A range hood's mains electronics need an insulating tray between them and the steel deck they stand on. Positions are from the tray's centre, x to the right, y to the rear.

- A steel cover encloses it: 238 x 90 x 45 mm inside.
- Circuit board: 116 x 72 mm, centred at x -56; 2.9 mm screws at x -109 and -3, y ±31.
- Lamp driver: 3.5 mm screws at (31.5, -25) and (100.5, -25).
- Capacitor: 3.5 mm screw at (26.5, 22), body reaching x 79.5.
- Deck fixings: M4 at (-56, -24) and (96, 24), on 7 mm sleeves 4 mm long, with washer and head 3.4 mm high.
- Deck grommets, 21 mm across, at (14, 2) and (14, -28); earth stud at (92, 6).
- Cord bushing through the rear wall at x 104, 22 mm up: 12 mm hole with flats 10.8 mm apart.
- Steam, vibration; flame-retardant.
- 30,000 a year.

PC-ABS V0 gives insulation, flame resistance and enough toughness for tapping screws. The tray is moulded at 236 x 88 x 44 mm, 1 mm inside the cover all round, with 2 mm walls and 1 degree of draft.

One deck screw lies under the circuit board, and its head reaches 7.4 mm. All posts are therefore 12 mm high, which leaves 4.6 mm for soldered leads. A plain post at (68, 22) supports the capacitor's free end, since it has only one screw.

Plastic creeps under a tightened screw. At the two deck fixings the floor is thickened to 4 mm, the sleeve's length, round a 7.5 mm hole, so the sleeve takes the clamping force. Openings of 22 mm clear the grommets, and one of 14 mm lets the earth stud's nut seat directly on the steel. The cord hole needs a side core in the mould; its flats stop the bushing turning.

CAD program (CadQuery, mm):

```python
"""Board box."""

from math import radians, tan
import cadquery as cq

DRAFT, LEAST_DRAFT = 1, 0.6  # degrees
WALL = 2  # of the tray's sides and floor
PILOT = 2.7
SMALL_PILOT = 2.3
GROMMET_HOLE = 16
SPACER_D = 7
TRAY_L = 236
TRAY_W = 88
TRAY_H = 44
POST_H = 12
TRAY_SCREWS, TRAY_SPACER_L = [(-56, -24), (96, 24)], 4  # tightened on steel sleeves, so that the plastic bears no preload
BOARD_X = -56
BOARD_HOLES = [(x, y) for x in (-53, 53) for y in (-31, 31)]
DRIVER_AT, DRIVER_PITCH, CAPACITOR_AT, CAPACITOR_EAR = (66, -25), 69, (56, 22), 29.5
GROMMETS, EARTH_AT, CORD_X, CORD_Z = [(14, 2), (14, -28)], (92, 6), 104, 22
LEAN, SLIGHT = tan(radians(DRAFT)), tan(radians(LEAST_DRAFT))


def boss(d, height):
    return cq.Solid.makeCone(d / 2 + height * LEAN, d / 2, height)


def cored(d, depth):
    """A moulded hole on z = 0, drafted about its mean diameter."""
    return cq.Solid.makeCone((d - depth * SLIGHT) / 2, (d + depth * SLIGHT) / 2, depth)


def placed(solid, places, z=0):
    """Copies of a solid at the given places, at height z."""
    return (
        cq.Workplane("XY", origin=(0, 0, z))
        .pushPoints(places)
        .eachpoint(lambda loc: solid.moved(loc), True)
    )


def tub(length, width, height, corner, floor=0):
    """A drafted block on z = 0, of the given size at its top."""
    outline = cq.Sketch().rect(length, width).vertices().fillet(corner)
    shape = (
        cq.Workplane("XY", origin=(0, 0, height))
        .placeSketch(outline)
        .extrude(-height, taper=DRAFT)
    )
    if floor:
        shape = shape.faces("<Z").edges().fillet(floor)
    return shape


def tray_room():
    return tub(TRAY_L - 2 * WALL, TRAY_W - 2 * WALL, TRAY_H - WALL, 3, 1).translate((0, 0, WALL))


def cord_hole():
    """Round with two flats, for the strain relief bushing."""
    plane = cq.Workplane("XZ", origin=(CORD_X, 0, CORD_Z))
    flats = plane.rect(14, 10.8).extrude(-2 * TRAY_W)
    return plane.circle(6).extrude(-2 * TRAY_W).intersect(flats)


DRIVER_SCREWS = [(DRIVER_AT[0] + s * DRIVER_PITCH / 2, DRIVER_AT[1]) for s in (-1, 1)]
CAPACITOR_SCREW = (CAPACITOR_AT[0] - CAPACITOR_EAR, CAPACITOR_AT[1])
BOARD_SCREWS = [(BOARD_X + x, y) for x, y in BOARD_HOLES]

box = tub(TRAY_L, TRAY_W, TRAY_H, 3 + WALL, 1 + WALL).cut(tray_room()).cut(cord_hole())
for places, d, pilot in ((BOARD_SCREWS, 6, SMALL_PILOT), (DRIVER_SCREWS + [CAPACITOR_SCREW], 7.5, PILOT)):
    box = box.union(placed(boss(d, POST_H - WALL), places, WALL))
    box = box.cut(placed(cored(pilot, POST_H - WALL + 1), places, WALL - 1))
# carries the capacitor's far end
box = box.union(placed(boss(2.6, POST_H - WALL), [(CAPACITOR_AT[0] + 12, CAPACITOR_AT[1])], WALL))
box = box.union(placed(boss(SPACER_D + 2 * WALL + 0.5, TRAY_SPACER_L - WALL), TRAY_SCREWS, WALL))
box = box.cut(placed(cored(SPACER_D + 0.5, TRAY_SPACER_L), TRAY_SCREWS))
for places, d in ((GROMMETS, GROMMET_HOLE + 6), ([EARTH_AT], 14)):
    box = box.cut(cq.Workplane("XY").pushPoints(places).circle(d / 2).extrude(TRAY_H))

result = box
```
